- First gear after the motor in a walking toy. It turns the drive through a right angle at 4:1 and passes it on at 3.2:1.
- Datum: its own axis, with x along it. It runs free on a fixed 2 mm steel pin, between stops at x = −7.3 and 2.1.
- Motor pinion: acetal, 8 teeth, module 0.5, 20 degrees, 5.3 mm over its tips. Its axis crosses at right angles at x = −6, and its teeth lie 5.6 to 10.6 mm from this gear's axis.
- Next gear: acetal, 32 teeth, module 0.5, from x = −1.5 to 1.5, at 10.5 mm centres. Its own 2 mm pin runs on past this gear's rim.
- About 1,740 rpm. With the toy's clutch slipping, 4.3 mN m plus the friction of the gears after it; reckon with 8 mN m.
- Greased, in a closed case, indoors.
- Yearly need: 100,000.

The ratios fix 32 face teeth and a pinion of 10 in one piece. I mould it in PA6, because both mating gears are acetal and unlike plastics wear better on each other.

The neighbour's pin sets the size. At 10.5 mm centres its surface is 9.5 mm away, so a rim of 18 mm diameter passes it by 0.5 mm. That has to cover running play, the gate's scar and the swelling of damp nylon. The crown teeth fit inside that rim, from 7.9 to 8.9 mm radius, and are only 1 mm wide. The load allows it: 8 mN m at 8.4 mm is about 1 N.

The disc behind them is 1.4 mm thick and ends at x = −1.8, so it clears the next wheel by 0.3 mm, which the end play of both gears can just use up. The pinion is 3.8 mm long and covers the wheel's full width.

A 4.4 mm hub runs back to x = −7. The whole gear is then 9 mm long, and its bore is 2.15 mm along 3 mm near the middle, opening slightly toward both ends for the core pins.

The model, in CadQuery:

```python
"""Crown gear. Its axis is z here: the program's z is the brief's x, and MOTOR_X and CROWN_X are places along it."""

import math
import cadquery as cq


def polar(r, degrees):
    return r * math.cos(math.radians(degrees)), r * math.sin(math.radians(degrees))


PIN_DRAFT = 0.6  # on bosses, ribs and bores
RUN = 0.15  # running bores over steel pins
MODULE = 0.5
PRESSURE_ANGLE = 20
SHIFT = 0.35
BACKLASH = 0.1
MOTOR_TEETH = 8
CROWN_TEETH = 32
PINION_TEETH = 10
MOTOR_X = -6
CROWN_R = (7.9, 8.9)
CROWN_TIP = 1.75
CROWN_ROOT = 2.8
CROWN_X = (-7, -1.8, 2)
GEAR_PIN_D = 2


def turned(profile):
    """A closed profile of (radius, h), revolved about z."""
    return cq.Workplane("XZ").polyline(profile).close().revolve(360, (0, 0, 0), (0, 1, 0))


def taper(length):
    return abs(length) * math.tan(math.radians(PIN_DRAFT))


def bore(h0, h1, d, land, lead):
    """A bore with a lead-in at both mouths. It is d wide along its land (from, to), and drafted from there."""
    a, b = land
    wall = [(d / 2 + taper(max(a - h, h - b, 0)), h) for h in (h0 + lead, a, b, h1 - lead)]
    return turned([(0, h0 - lead), (wall[0][0] + 2 * lead, h0 - lead), *wall, (wall[-1][0] + 2 * lead, h1 + lead), (0, h1 + lead)])


def half_tooth(teeth, r):
    """Half of the angle that an involute tooth spans at radius r, in degrees."""
    pitch_r, angle = MODULE * teeth / 2, math.radians(PRESSURE_ANGLE)
    there = math.acos(min(pitch_r * math.cos(angle) / r, 1))
    thick = MODULE * (math.pi / 2 + 2 * SHIFT * math.tan(angle)) - BACKLASH / 2
    return math.degrees(thick / (2 * pitch_r) + math.tan(angle) - angle - math.tan(there) + there)


def toothed(teeth, z0, z1):
    """Spur teeth of a pinion, shifted out and with a tooth on +x."""
    pitch_r = MODULE * teeth / 2
    root, tip = pitch_r + MODULE * (SHIFT - 1.25), pitch_r + MODULE * (SHIFT + 0.95)
    base = max(pitch_r * math.cos(math.radians(PRESSURE_ANGLE)), root + 0.05)
    middle = (base + tip) / 2

    def on(r, side, tooth):
        return polar(r, 360 * tooth / teeth + side * half_tooth(teeth, max(r, base)))

    outline = cq.Workplane("XY", origin=(0, 0, z0))
    for k in range(teeth):
        start_tooth = outline.lineTo if k else outline.moveTo
        outline = (
            start_tooth(*on(root, -1, k))
            .lineTo(*on(base, -1, k))
            .threePointArc(on(middle, -1, k), on(tip, -1, k))
            .lineTo(*on(tip, 1, k))
            .threePointArc(on(middle, 1, k), on(base, 1, k))
            .lineTo(*on(root, 1, k))
        )
    return outline.close().extrude(z1 - z0)


def crown_section(r):
    """The rack tooth that suits the motor's pinion at this radius of the crown."""
    rolling = r * MOTOR_TEETH / CROWN_TEETH
    slope = math.tan(math.acos(MODULE * MOTOR_TEETH / 2 * math.cos(math.radians(PRESSURE_ANGLE)) / rolling))
    half = math.pi * r / CROWN_TEETH - rolling * math.radians(half_tooth(MOTOR_TEETH, rolling)) - BACKLASH / 2
    side = [(min(half + (away - rolling) * slope, 0.75), MOTOR_X + away) for away in (CROWN_TIP, CROWN_ROOT + 0.05)]
    return side + [(-u, v) for u, v in reversed(side)]


start, step, end = CROWN_X

disc = cq.Workplane("XY", origin=(0, 0, MOTOR_X + CROWN_ROOT)).circle(CROWN_R[1] + 0.1).extrude(step - MOTOR_X - CROWN_ROOT)

crown_tooth = (
    cq.Workplane("YZ")
    .workplane(offset=CROWN_R[0])
    .polyline(crown_section(CROWN_R[0]))
    .close()
    .workplane(offset=CROWN_R[1] - CROWN_R[0])
    .polyline(crown_section(CROWN_R[1]))
    .close()
    .loft(ruled=True)
    .val()
)
crown_teeth = (
    cq.Workplane("XY")
    .polarArray(0, 180 / CROWN_TEETH, 360, CROWN_TEETH)
    .eachpoint(lambda loc: crown_tooth.moved(loc))
)

hub_r = GEAR_PIN_D / 2 + 1.2
hub = turned([(0, step), (hub_r + taper(step - start), step), (hub_r, start), (0, start)])

result = (
    disc.union(crown_teeth)
    .union(hub)
    .union(toothed(PINION_TEETH, step, end))
    .cut(bore(start, end, GEAR_PIN_D + RUN, (step - 1.5, step + 1.5), 0.15))
)
```
